A dial indicator's front ring turns by hand to set zero and carries scale, window and two tolerance markers. Heights are from its rear plane, just clear of the case's shoulder.

- Case neck: 51.42 mm diameter.
- Retaining clip in the neck: 0.6 mm wire centred at 1.6 mm, five lobes, 52.9 mm across free; it should work at 52.3 mm.
- Scale ring: 51.3 mm across, pushed forward by a spring, front face at 5.0 mm, visible to 49.2 mm. Its round key, 1.75 mm, sits on a 25.5 mm radius.
- Window: 52.2 mm across, rim 1.2 mm thick, rear at 6.2 mm, glued.
- Markers: two sprung rings, 0.4 mm thick each, worked in from the front, running at 54.6 mm from 8.1 mm up.
- Neighbouring gauges: 60 mm across at most.
- Comes off by a firm hand pull, snaps back on.
- Oily fingers; 10,000 a year.

Grip comes with the raw material: aluminium 6063 is extruded as a tube with 96 axial ribs, 57.5 mm over the crests. Only their ends are turned off, at 45°. The inside is then turned and the ring anodised black.

From the rear, a 51.5 mm bore runs on the neck with 0.08 mm of play, and a 0.8 mm chamfer leads it over the clip. The clip's groove is 52.3 mm across, so the lobes stay pressed in and brake the ring. Its rear wall slopes at 45°, which lets a firm pull squeeze the lobes inward.

At 5.0 mm a ledge stops the scale ring, and a 2 mm notch takes the key. The opening widens from 49.2 to 50.8 mm toward the window. The window's 52.6 mm seat leaves at least 0.2 mm all round for elastic glue.

The markers share a groove 0.9 mm wide. A 0.5 mm lip with a 53.6 mm opening overlaps them by 0.5 mm. The wall outside this groove is still at least 0.8 mm thick, where the rounded front edge thins it.

CAD program (FreeCAD, mm):

```python
"""Bezel."""

import FreeCAD as App
import Part
from FreeCAD import Vector

BEZEL_Z = 16.3
NECK_D = 51.5
BEZEL_D, BEZEL_H, BEZEL_ROUND, LIP_D, LIP_T = 56.4, 9.5, 0.9, 53.6, 0.5
SIGHT_D, SIGHT_LAND, SIGHT_TOP_D = 49.2, 0.3, 50.8  # the wall round the scale opens toward the crystal
RIBS, RIB_R, RIB_CREST_D, RIB_FROM, RIB_TO = 96, 0.6, 57.5, 2.1, 6.2
CRYSTAL_Z = 22.5
CRYSTAL_SEAT_D = 52.6  # room for elastic glue
BEZEL_LEAD = 0.8
KEY_D = 2
KEY_R = 25.5
CLIP_Z = 17.9
CLIP_GROOVE = 0.7
CLIP_CREST_D = 52.3
CLIP_FLOOR, CLIP_RAMP = 0.5, (CLIP_CREST_D - NECK_D) / 2  # the bezel's groove has a 45 degree back wall, so a firm pull takes it off
MARKER_D = 54.6
MARKER_Z = 24.4
DIAL_T = 1
SCALE_Z = 20.3


def turned(points):
    """A solid turned round z from its (radius, z) profile."""
    profile = Part.makePolygon([Vector(r, 0, z) for r, z in points + points[:1]])
    return Part.Face(profile).revolve(Vector(0, 0, 0), Vector(0, 0, 1), 360)


groove, land, seat = CLIP_Z + CLIP_GROOVE / 2 - CLIP_FLOOR - BEZEL_Z, SCALE_Z + DIAL_T - BEZEL_Z, CRYSTAL_Z - BEZEL_Z
inner, outer = RIB_CREST_D / 2 - 2 * RIB_R, RIB_CREST_D / 2 + RIB_R

rib = Part.makeCylinder(RIB_R, BEZEL_H, Vector(-inner - RIB_R, 0, 0)).common(turned([  # its ends are turned off at 45 degrees
    (0, RIB_FROM + RIB_R - outer),
    (outer, RIB_FROM + RIB_R),
    (outer, RIB_TO - RIB_R),
    (0, RIB_TO - RIB_R + outer),
])).Solids[0]
ribs = [rib.rotated(Vector(0, 0, 0), Vector(0, 0, 1), i * 360 / RIBS) for i in range(RIBS)]

bore = turned([
    (0, 0),
    (NECK_D / 2 + BEZEL_LEAD, 0),  # leads over the clip
    (NECK_D / 2, BEZEL_LEAD),
    (NECK_D / 2, groove - CLIP_RAMP),
    (CLIP_CREST_D / 2, groove),
    (CLIP_CREST_D / 2, groove + CLIP_FLOOR),
    (NECK_D / 2, groove + CLIP_FLOOR),
    (NECK_D / 2, land),
    (SIGHT_D / 2, land),
    (SIGHT_D / 2, land + SIGHT_LAND),
    (SIGHT_TOP_D / 2, seat),
    (CRYSTAL_SEAT_D / 2, seat),
    (CRYSTAL_SEAT_D / 2, MARKER_Z - BEZEL_Z),
    (MARKER_D / 2, MARKER_Z - BEZEL_Z),
    (MARKER_D / 2, BEZEL_H - LIP_T),
    (LIP_D / 2, BEZEL_H - LIP_T),
    (LIP_D / 2, BEZEL_H),
    (0, BEZEL_H),
])
key = Part.makeCylinder(KEY_D / 2, land, Vector(KEY_R, 0, 0))

bezel = Part.makeCylinder(BEZEL_D / 2, BEZEL_H)
top_edges = [edge for edge in bezel.Edges if edge.BoundBox.ZMin > BEZEL_H / 2]
bezel = bezel.makeFillet(BEZEL_ROUND, top_edges)
bezel = bezel.cut(bore).cut(key).multiFuse(ribs).removeSplitter()

result = bezel
Part.show(result)
```
